The rod links a car damper's piston to the rubber mount in the body. Heights are from the shoulder on which the piston's parts are clamped.

- Below it: a stack 21.9 mm high with 10 mm bores, then an M10 × 1 nut 10 mm high.
- A stop ring 5 mm thick is swaged on, its lower face at +37 mm. It stops the rod at full extension, where it may take the peak pull.
- The rod slides 110 mm through a PTFE-lined bush of 17 mm bore and a rubber lip seal.
- At +239 mm a hard washer of 13 mm bore needs a shoulder. Above it is a stack 40 mm high, then an M12 × 1.25 nut 14.9 mm high, tightened to 50 N m. The rod must be held from its top end meanwhile.
- Peak pull 8,100 N; grit and salt near the seal.
- 20,000 a year.

Seal and grit decide the surface: C45, induction hardened over the running length, ground, hard chromed and polished to Ra 0.1. Both ends stay soft for their threads.

The running diameter is 16.92 mm, which gives 0.08 mm of play in the bush. The lower spigot is 10 mm across and 35 mm long, so 3 mm of thread shows past the nut. At 8,100 N its M10 × 1 thread, of 64.5 mm², sees 126 MPa.

A groove with a 15 mm floor takes the stop ring. Its flank of 48 mm² bears 8,100 N at about 170 MPa.

The upper stem is 12 mm by 58 mm. The upper shoulder has only a small lead, 0.25 mm deep, because the washer needs its face: about 79 mm² carry roughly 21 kN from the nut. The seal therefore goes on over a tapered sleeve. A 6 mm hexagon socket, 8 mm deep, holds the rod while the nut is tightened.

The part in OpenSCAD (millimetres):

```openscad
// Piston rod. A hardened washer lies on its shoulder, which has only a small lead: the seal goes on over a tapered fitting sleeve.

$fn = 96;
eps = 0.01;

slip = 0.1;
tube_wall = 2;
tube_top = 520;
guide_h = 22;
lead_in = 0.5;
seal_h = 4;
seal_z = tube_top - tube_wall - seal_h;
guide_z = seal_z - guide_h;
rod_size = 17;
rod_play = 0.08;
rod_z = 440;
shoulder_z = 679;
seal_lead = 0.25;
seal_lead_length = 1;
spigot_d = 10;
spigot_length = 35;
stem_d = 12;
stem_length = 58;
socket_af = 6;
socket_depth = 8;
collar_t = 5;
collar_groove = 15;
buffer_h = 10;
rod_d = rod_size - rod_play;
rod_length = shoulder_z - rod_z;
collar_z = guide_z - buffer_h - collar_t;

r = rod_d / 2;
low = spigot_d / 2;
high = stem_d / 2;
groove = collar_z - rod_z;
end = rod_length + stem_length;

module rod() {
    rotate_extrude()
        polygon([
            [0, -spigot_length], [low - 1, -spigot_length], [low, 1 - spigot_length], [low, 0], [r - lead_in, 0], [r, lead_in],
            [r, groove], [collar_groove / 2, groove], [collar_groove / 2, groove + collar_t], [r, groove + collar_t],
            [r, rod_length - seal_lead_length], [r - seal_lead, rod_length], [high, rod_length], [high, end - 1], [high - 1, end], [0, end],
        ]);
}

// a 6 mm hexagon key holds the rod while its nut is tightened
module socket() {
    translate([0, 0, end - socket_depth - 2])
        cylinder(d = socket_af, h = socket_depth + 2 + eps);
    translate([0, 0, end - socket_depth])
        cylinder(d = (socket_af + slip) / cos(30), h = socket_depth + eps, $fn = 6);
}

difference() {
    rod();
    socket();
}
```
